- Hood over the drive at the upper end of a solar-panel cleaning robot. It keeps off sun and rain; the parts under it are sealed themselves.
- Datum: inner face of the 5 mm end plate, on its centre line, at glass level.
- Plate: 435 mm wide up to 121 mm high, then stepping in and narrowing to about 196 mm at its top, 317 mm up. Seen from outside, a flat tether eye of the same sheet stands out beyond this outline at the left shoulder; it stays uncovered.
- Four posts with M5 threads end 110 mm out, at 118 mm either side and 192 up, and 201.5 either side and 62 up.
- A motor of 56 mm diameter, 128 up, reaches 121.5 out.
- Wheel housings with 74 mm flanges leave downward, 150 either side and 47 out. A 60 mm strap and leads leave in the middle.
- A 22 mm stop button faces outward, 235 up.
- The table tilts both ways, so the outer face can be lowest.
- 1,000 a year, plus 1,000 for the other end with the button in the flank, from the same tool.

With 2,000 mouldings a year from one tool, injection moulding pays, and ASA stands the sun. The outline follows the plate with 1.5 mm to spare all round, but for the tether eye, which the rim passes over. The outer face lies 126 mm out, so behind its 3 mm wall the motor keeps 1.5 mm.

Walls draw at 1 degree, and the outer edge is rounded to 18 mm. The screws sit in wells 13 mm deep, whose floors rest on the posts. Three notches in the foot, open to the rim, let the hood slide on over the wheel housings and the strap; the outer two reach 88 mm out and narrow from 86 to 80 mm, which clears the 74 mm flanges. When the outer face is lowest, water leaves by a slot of 180 x 5 mm, 30 mm up. The slot lies above the rounded corner at the foot, so up to 11 mm of water stays in that corner until the table tilts back and it runs out by the notches.

The 22.5 mm button hole is drilled afterwards, because the other end needs it elsewhere.

The part in CadQuery (millimetres):

```python
"""Upper cover."""

import math
import cadquery as cq

WHEELBASE = 300
CLEAR = {3: 3.4, 4: 4.5, 5: 5.5, 6: 6.6, 8: 9}
PLATE_T = 5
COVER_CORNERS = [(219, 4), (219, 122), (162, 130), (99, 319)]  # foot, shoulder, neck, top
COVER_R, COVER_EDGE_R, COVER_WALL, COVER_DRAFT = 26, 18, 3, 1
COVER_RIM, COVER_FACE = 5.3, 126
COVER_SLOT_L, COVER_SLOT_W, COVER_SLOT_Y = 180, 5, 30
COVER_NOTCHES = [(-WHEELBASE / 2, 80, 88), (0, 100, 46), (WHEELBASE / 2, 80, 88)]  # place, width, depth
WELL_D, WELL_WALL = 10.5, 2.2
POSTS = [(s * x, y) for x, y in ((118, 192), (201.5, 62)) for s in (-1, 1)]
POST_L = 105
WELL_FLOOR = PLATE_T + POST_L + COVER_WALL
UPPER_STOP_Y = 235  # on the upper cover's face
SWITCH_HOLE = 22.5


def slope(angle):
    return math.tan(math.radians(angle))


def mirrored_outline(corners, radius, z):
    points = corners + [(-x, y) for x, y in reversed(corners)]
    outline = cq.Wire.makePolygon([cq.Vector(x, y, z) for x, y in points], close=True)
    return outline.fillet2D(radius, outline.Vertices())


def cover_body(inset):
    """The cover's outside, or with an inset the room within it."""
    outline = (
        cq.Workplane("XY", origin=(0, 0, COVER_RIM))
        .add(mirrored_outline(COVER_CORNERS, COVER_R, COVER_RIM))
        .toPending()
    )
    if inset:
        outline = outline.offset2D(-inset)
    return (
        outline.extrude(COVER_FACE - COVER_RIM - inset, taper=COVER_DRAFT)
        .faces(">Z")
        .edges()
        .fillet(COVER_EDGE_R - inset)
    )


def cover_notch(x, width, depth):
    """A way for an edge wheel housing, or for the hook and the sensor leads."""
    foot = width / 2 + 3
    top = foot - depth / slope(88)
    return (
        cq.Workplane("XZ", origin=(x, COVER_CORNERS[0][1] + 8, 0))
        .polyline([(-foot, 0), (foot, 0), (top, depth), (-top, depth)])
        .close()
        .extrude(16)
        .edges("|Y")
        .edges(">Z")
        .fillet(12)
    )


def cover_wells():
    """The recesses in which the cover's screws lie."""
    return (
        cq.Workplane("XY", origin=(0, 0, WELL_FLOOR))
        .pushPoints(POSTS)
        .circle(WELL_D / 2)
        .extrude(COVER_FACE - WELL_FLOOR, taper=-COVER_DRAFT)
    )


def cover_moulding():
    """A drained hood against sun and rain; each electric part under it is sealed by itself."""
    bosses = (
        cq.Workplane("XY", origin=(0, 0, PLATE_T + POST_L))
        .pushPoints(POSTS)
        .circle(WELL_D / 2 + WELL_WALL)
        .extrude(COVER_FACE - PLATE_T - POST_L, taper=-COVER_DRAFT)
        .intersect(cover_body(COVER_WALL / 2))
    )
    screw_holes = (
        cq.Workplane("XY", origin=(0, 0, WELL_FLOOR))
        .pushPoints(POSTS)
        .circle(CLEAR[5] / 2)
        .extrude(-COVER_WALL)
    )
    drain_slot = (
        cq.Workplane("XY", origin=(0, COVER_SLOT_Y, COVER_FACE))
        .slot2D(COVER_SLOT_L, COVER_SLOT_W)
        .extrude(-COVER_WALL)
    )
    cover = (
        cover_body(0)
        .cut(cover_body(COVER_WALL))
        .union(bosses)
        .cut(cover_wells())
        .cut(screw_holes)
        .cut(drain_slot)
    )
    for x, width, depth in COVER_NOTCHES:
        cover = cover.cut(cover_notch(x, width, depth))
    return cover


stop_hole = (
    cq.Workplane("XY", origin=(0, UPPER_STOP_Y, COVER_FACE))
    .circle(SWITCH_HOLE / 2)
    .extrude(-2 * COVER_WALL)
)

result = cover_moulding().cut(stop_hole)
```
